An open drum wheel for snow hangs its two rims on elastic spokes, which stand in pairs back to back on the drum's middle plane and part toward opposite rims. From the wheel's axis, the hub offers a pocket 25.2 mm wide with its stop at 31.9 mm and M5 screws at 41 and 54 mm; the rim is a hoop of 248.5 mm inside radius, 15 mm wide and centred 217.5 mm from the middle plane, with two M4 screws 14 mm apart around it. Sixteen spokes share 253 N of wheel load and 60 N m of torque, and the drum should give a few millimetres rather than pass on shocks. It works at −30 °C. We need 192 a year.

The spoke has to bend easily in one direction and hold firm in the other, which a flat strip does: 25 mm wide and 1.5 mm thick, in spring steel hardened to stand repeated flexing.

From the hub it runs radially on the middle plane, then turns through a quarter circle of 105 mm inner radius and runs on parallel to the axle, under the rim. The large bend spreads the flexing over a long arc instead of one crease.

Torque acts across the strip's width. 60 N m at the rim is 241 N, or 15 N a spoke. Over 194 mm to the outer hub screw that makes 2.9 N m, and 19 MPa in the section at the hole. The rim's offset also twists the strip, with 15 N × 217.5 mm = 3.3 N m at most, or about 180 MPa, which hardened spring steel bears.

The flat end meets the round hoop along its two edges, and the screws draw it down. Constant width lets the strip be laser cut with its holes while soft, then rolled and hardened; 192 a year don't pay for a press tool.

The model, in CadQuery:

```python
"""Spoke. A spring strip: radial at the hub, then a quarter circle out to the hoop."""

import math
import cadquery as cq

CLEAR = {3: 3.4, 4: 4.5, 5: 5.5, 6: 6.6, 8: 9}  # clearance holes
DRUM_W = 450
HOOP_R, HOOP_W = 251.5, 15
HOOP_T, SPOKE_T = 3, 1.5
BOLT_HOLE = CLEAR[4]
BOLT_SPAN = 14
RIVET_OUT = (DRUM_W - HOOP_W) / 2
SPOKE_W, SPOKE_ROOT, SPOKE_BEND, SPOKE_HOLES = 25, 32, 105, (41, 54)
SPOKE_R = math.sqrt((HOOP_R - HOOP_T) ** 2 - (SPOKE_W / 2) ** 2)  # the spoke's edges touch the hoop


knee, reach = SPOKE_R - SPOKE_T - SPOKE_BEND, SPOKE_BEND + SPOKE_T
spoke = (
    cq.Workplane("XZ")
    .moveTo(SPOKE_ROOT, 0)
    .lineTo(knee, 0)
    .tangentArcPoint((SPOKE_R, reach), relative=False)
    .lineTo(SPOKE_R, DRUM_W / 2)
    .lineTo(SPOKE_R - SPOKE_T, DRUM_W / 2)
    .lineTo(SPOKE_R - SPOKE_T, reach)
    .tangentArcPoint((knee, SPOKE_T), relative=False)
    .lineTo(SPOKE_ROOT, SPOKE_T)
    .close()
    .extrude(SPOKE_W / 2, both=True)
)
hub_holes = (
    cq.Workplane("XY")
    .pushPoints([(r, 0) for r in SPOKE_HOLES])
    .circle(CLEAR[5] / 2)
    .extrude(2 * SPOKE_T, both=True)
)
hoop_holes = (
    cq.Workplane("YZ", origin=(SPOKE_R, 0, RIVET_OUT))
    .pushPoints([(i * BOLT_SPAN / 2, 0) for i in (-1, 1)])
    .circle(BOLT_HOLE / 2)
    .extrude(2 * SPOKE_T, both=True)
)

result = spoke.cut(hub_holes).cut(hoop_holes)
```
